Design the pin on which a check valve's flapper swings, under water, about 60° at each pump start. Measured from the middle of its length, it passes through a spring coil that closes to 7.0 mm inside, then through the flapper's eyes (6.3 by 7 mm, from 11.4 to 17.4 mm out) and two fixed posts with 6.3 mm holes, from 17.7 to 22.7 mm out. The coil pushes on it with up to 9 N, about 7 mm off the middle. Once the valve is closed up, a curved wall faces each end, 29.1 mm out on the pin's axis but only 26.4 mm out at 3 mm to one side. It is pushed in by hand from the side; 50,000 are needed a year.

The load is small: 9 N between the posts bends a 6 mm pin to about 3 MPa. PVC carries that and doesn't rust, so I mould it, with a short gate on one end, clear of the bearing lands.

A diameter of 6 mm leaves 0.3 mm in the post holes, for an easy push by hand, and 1 mm in the closed coil. At 53.5 mm long it stands 4 mm out of each post. The walls let it slide only about 0.8 mm, so it can't leave a post and needs no head or clip.

The ends are rounded to 2 mm. Square ends would reach 26.75 mm and foul the curved wall at its near side. The rounding also helps the pin to find five openings in a row.

The part in OpenSCAD (millimetres):

```openscad
// Hinge pin.

$fn = 96;

PIN_D = 6;
PIN_L = 53.5;
PIN_EDGE = 2;

// Half section of the pin, with its end edges rounded
module pin_profile() {
    intersection() {
        offset(r = PIN_EDGE)
            offset(delta = -PIN_EDGE)
                square([PIN_D, PIN_L], center = true);
        translate([0, -PIN_L / 2])
            square([PIN_D / 2, PIN_L]);
    }
}

rotate([90, 0, 0])
    rotate_extrude()
        pin_profile();
```
